- Keeps grease in and carton dust out at the end of a bearing hub that swings 110° inside a fork.
- Measured from the hub's end face, outward positive.
- Hub: bearing bore 89.96 mm, flat face 130 mm across, four M6 threads on a 106 mm circle. The bearing's inner ring ends at −8 mm and must not be touched.
- The fork's ear sweeps past at +12 mm, also over the screws.
- A 60 mm shaft passes through the middle; the seal that runs on it is 60 × 80 × 8 mm and must be concentric with the bearing.
- Load: only the seal's press fit and drag.
- Each robot has two; 200 a year.

There are 12 mm between hub and fork, and they decide the section. The flange is 8 mm thick, which leaves 4 mm of running room. Ordinary M6 heads, 6 mm high, would hit the ear, so the four holes are countersunk.

A spigot of 89.9 mm, 6 mm long, centres the cap in the bearing's own bore. It ends 2 mm short of the inner ring. The seal's 80 mm seat is turned concentric with it and is 8.5 mm deep, so the seal lies half a millimetre below the face. Behind it the bore narrows to 68 mm, and this ledge stops the seal from being pressed in too far.

The flange is 126 mm across, enough to surround the screw heads. With hardly any load, 6061 aluminium is strong enough and saves weight at the end of the arm. I turn it from hollow bar, which spares most of the boring, and drill it in a jig.

The part in OpenSCAD (millimetres):

```openscad
// Wrist seal cap.

$fn = 192;

PILOT_PLAY = 0.06;
CUP_FIT = 0.04;  // P7 seats for the bearings' outer rings
CLEAR = 6.6;  // M6
CAP_T = 8;
WRIST_CAP_SCREWS = [53, 4, 45];  // radius, count, first angle

// 30210 taper roller bearing
bore = 50;
bearing_od = 90;
seat = bearing_od - CUP_FIT;

od = 126;
seal_w = 8;
edge = 0.5;
eps = 0.01;


// Places its children on a bolt circle.
module ring(pattern) {
    for (k = [0 : pattern[1] - 1])
        rotate([0, 0, pattern[2] + 360 * k / pattern[1]])
            translate([pattern[0], 0, 0])
                children();
}


// A countersunk screw's hole, down from its mouth at z = 0.
module countersunk(size, d, depth) {
    sink = 2.24 * size;  // ISO 10642
    cone = (sink - d) / 2;
    translate([0, 0, -depth])
        cylinder(d = d, h = depth + eps);
    translate([0, 0, -cone])
        cylinder(d1 = d, d2 = sink, h = cone);
    // overlaps the cone's mouth and opens the face
    rotate_extrude()
        polygon([[0, -cone], [d / 2, -cone], [sink / 2, 0], [sink / 2, eps], [0, eps]]);
}


// The turned cap, with every square outside corner chamfered.
module seal_cap() {
    pilot_r = (seat - PILOT_PLAY) / 2;
    r = od / 2;
    bore_r = (bore + 18) / 2;
    seal_r = (bore + 30) / 2;
    seal_z = CAP_T - seal_w - 0.5;

    rotate_extrude()
        polygon([
            // outside
            [pilot_r - edge, -6],
            [pilot_r, -6 + edge],
            [pilot_r, 0],
            [r - edge, 0],
            [r, edge],
            [r, CAP_T - edge],
            [r - edge, CAP_T],
            // inside
            [seal_r + edge, CAP_T],
            [seal_r, CAP_T - edge],
            [seal_r, seal_z],
            [bore_r + edge, seal_z],
            [bore_r, seal_z - edge],
            [bore_r, -6 + edge],
            [bore_r + edge, -6]
        ]);
}


difference() {
    seal_cap();
    translate([0, 0, CAP_T])
        ring(WRIST_CAP_SCREWS)
            countersunk(6, CLEAR, CAP_T + 1);
}
```
